The closing part of a balancing valve moves along the stem's axis, driven by a screw that turns but does not rise. Datum: the metal seat face, valve shut, up positive.

- Seat: 15 mm bore; flat landing outside 19 mm diameter; chamber 22.5 mm wide.
- Below the face it carries a rubber washer 16 x 7.8 x 2 mm, clamped by a throttle cone with an M6 x 0.75 through thread 8.5 mm long.
- Drive: male M12 x 1.5 left-hand thread from 18.5 to 36.3 mm; a collar at 39.5 mm must stop the part after 7.5 mm of lift.
- Guide: hexagonal hole, 16.1 mm across flats, from 19.5 to 39.8 mm. It must keep the part from turning.
- A memory screw inside the drive can come down to 6 mm, and must then just touch this part.
- 1,500 N onto the seat, 2,200 N against the memory screw, 3 N m.
- In water at 20.7 bar, up to 121 °C.
- 20,000 a year.

The disc is turned from brass C360, tapped left hand, and its guide hexagon is milled.

A 19.8 mm head lands on the metal ring outside 19 mm, so the rubber is never crushed further than the shoulder allows. The M6 stud below is cut in the same chucking as the shoulder, and the cone screws home against that shoulder.

The hexagon is 16 mm across flats and 17 mm long. With the valve shut, 12.5 mm of it is still in the guide; fully open, all of it is. The top is 32 mm above the shoulder, so it meets the drive's collar after exactly 7.5 mm.

The bore is 26 mm deep, which puts its floor at 6 mm for the memory screw. Around the thread the wall is 2 mm. A 2 mm side hole near the floor lets water in and out as the drive moves in the blind bore.

The part in CadQuery (millimetres):

```python
"""Disc."""

import math

import cadquery as cq

DRIVE_D = 12
DISC_D, DISC_HEAD, DISC_NECK_D, DISC_TOP, DISC_AF, DISC_HEX = 19.8, 3, 16, 32, 16, 17
STUD_D = 6
STUD_END = -7
STUD_RELIEF = (5, 1.5)
DISC_THREAD, DISC_DRILL, DISC_DEPTH, VENT_D, VENT_Z = 23.5, 10.5, 26, 2, 7.3

DISC_LOWER = [
    (STUD_D - 1, STUD_END),
    (STUD_D, STUD_END + 0.5),
    (STUD_D, -STUD_RELIEF[1]),
    (STUD_RELIEF[0], -STUD_RELIEF[1]),
    (STUD_RELIEF[0], 0),
    (DISC_D, 0),
]
DISC_UPPER = [
    (DISC_D, DISC_HEAD - 1),
    (DISC_D - 1.6, DISC_HEAD),
    (DISC_NECK_D, DISC_HEAD),
    (DISC_NECK_D, DISC_TOP - DISC_HEX),
    (DISC_D - 1.6, DISC_TOP - DISC_HEX),
    (DISC_D - 1.6, DISC_TOP - 0.8),
    (DISC_D - 3.2, DISC_TOP),
]

# outlines of (diameter, height), closed along the axis
outline = [(0, STUD_END)] + [(d / 2, z) for d, z in DISC_LOWER + DISC_UPPER] + [(0, DISC_TOP)]
disc = cq.Workplane("XZ").polyline(outline).close().revolve(360, (0, 0, 0), (0, 1, 0))

# a hexagon with flats toward y, milled from the round
milling = (
    cq.Workplane("XY", origin=(0, 0, DISC_TOP - DISC_HEX))
    .circle(DISC_D / 2)
    .polygon(6, DISC_AF / math.cos(math.pi / 6))
    .extrude(DISC_HEX)
)
disc = disc.cut(milling)

disc = disc.faces(">Z").workplane().cboreHole(DISC_DRILL, DRIVE_D, DISC_THREAD, DISC_DEPTH)

vent = cq.Workplane("XZ", origin=(0, 0, VENT_Z)).circle(VENT_D / 2).extrude(DISC_D)
result = disc.cut(vent)
```
